This plate is the floor of a hexacopter's hub: six arms are clamped on top, and the legs and payload hang below. From the hub's axis, with y forward, M3 bolts for the arms pass at radii 55 and 103 mm, 16 mm either side of six lines 60° apart, the first along x. Other M3 points are four dome posts at radius 93 mm (30°, 150°, 210°, 330°), rail hangers at x = ±43 and ±57, y = ±62, a sensor bracket at (±13, 99), and a circuit board at (±13, ±32). Four 4.4 mm battery wires rise within 16 mm of the axis, and leads up to 4 mm pass between the arms at radii from 71 to 80 mm. The clamps' corners reach radius 109 mm; propellers sweep outside 247 mm. A hard landing pushes one foot up with 221 N, 260 mm from the axis. We need 10 a year, for outdoor use.

Everything here is a hole in one plane, so the plate is laser-cut from 2 mm 6061-T6, then tumbled and anodised. At ten a year, 42 M3 clearance holes cost no tooling this way, and their pattern comes from one file.

The disc is 230 mm across. That carries the clamps' corners at radius 109 mm with nearly 6 mm to spare and stays far inside the propellers.

The landing load enters at bolts that also pass through the arm clamps, so the sheet is gripped between solid pieces there and need not carry the leg's bending alone.

A 40 mm centre hole takes a grommet and still passes the four battery wires. Six tapered windows between the arms, from radius 60 to 84 mm, can pass leads. They widen outward from 12 to 40 mm, as the space between the arms does, with 4 mm corner radii. Rubber edging strip goes round each window that leads pass, since the bare edge of the sheet would chafe them as the aircraft shakes. Two more windows, 30 × 24 mm, lie under the side arms.

The part in build123d (millimetres):

```python
"""Lower hub plate."""

import math
from build123d import *

M3_CLEAR = 3.4
ARM_COUNT = 6
ARM_ANGLES = [360 / ARM_COUNT * k for k in range(ARM_COUNT)]
CLAMP_BOLTS = 32
ROOT_CLAMPS = (55, 103)
PLATE_T = 2
HUB_D = 230
HUB_HOLE_D = 40
WINDOW_IN, WINDOW_OUT, WINDOW_IN_W, WINDOW_OUT_W, WINDOW_FILLET = 60, 84, 12, 40, 4
ARM_WINDOW_R, ARM_WINDOW_L, ARM_WINDOW_W = 79, 30, 24
DOME_POST_R, DOME_POST_ANGLES = 93, (30, 150, 210, 330)
POWER_BOARD_HOLES = (26, 64)
SENSOR_BOLTS = 26
SENSOR_BOLT_Y = 99
RAIL_X = 50
HANGER_Y = 62
HANGER_SCREWS = 14


def polar(radius, angle):
    return radius * math.cos(math.radians(angle)), radius * math.sin(math.radians(angle))


def corners(width, length, y=0):
    return [(sx * width / 2, y + sy * length / 2) for sx in (1, -1) for sy in (1, -1)]


def holes(points, diameter):
    """Cuts round holes in the sketch that is open."""
    with Locations(*points):
        Circle(diameter / 2, mode=Mode.SUBTRACT)


def rounded_outline(points, radius):
    """A face through points whose corners are rounded."""
    with BuildSketch() as outline:
        Polygon(*points)
        fillet(outline.vertices(), radius)
    return outline.sketch


def on_arm(angle, radius, side):
    x, y = polar(radius, angle)
    dx, dy = polar(side, angle + 90)
    return x + dx, y + dy


ROOT_BOLTS = [on_arm(a, r, s * CLAMP_BOLTS / 2) for a in ARM_ANGLES for r in ROOT_CLAMPS for s in (1, -1)]
DOME_POSTS = [polar(DOME_POST_R, a) for a in DOME_POST_ANGLES]
HANGERS = corners(2 * RAIL_X, 2 * HANGER_Y)
HANGER_HOLES = [(x + s * HANGER_SCREWS / 2, y) for x, y in HANGERS for s in (1, -1)]
SENSOR_HOLES = [(s * SENSOR_BOLTS / 2, SENSOR_BOLT_Y) for s in (1, -1)]


def hub_window():
    return rounded_outline([(WINDOW_IN, -WINDOW_IN_W / 2), (WINDOW_OUT, -WINDOW_OUT_W / 2),
                            (WINDOW_OUT, WINDOW_OUT_W / 2), (WINDOW_IN, WINDOW_IN_W / 2)], WINDOW_FILLET)


def hub_disc():
    """The disc with its clamp and post holes and its windows."""
    window = hub_window()
    with BuildSketch() as disc:
        Circle(HUB_D / 2)
        holes(ROOT_BOLTS + DOME_POSTS, M3_CLEAR)
        with PolarLocations(0, ARM_COUNT, start_angle=180 / ARM_COUNT):
            add(window, mode=Mode.SUBTRACT)
        with PolarLocations(ARM_WINDOW_R, 2):
            RectangleRounded(ARM_WINDOW_L, ARM_WINDOW_W, WINDOW_FILLET, mode=Mode.SUBTRACT)
    return disc.sketch


disc = hub_disc()
with BuildPart() as piece:
    with BuildSketch():
        add(disc)
        Circle(HUB_HOLE_D / 2, mode=Mode.SUBTRACT)
        holes(HANGER_HOLES + SENSOR_HOLES + corners(*POWER_BOARD_HOLES), M3_CLEAR)
    extrude(amount=PLATE_T)

result = piece.part
```
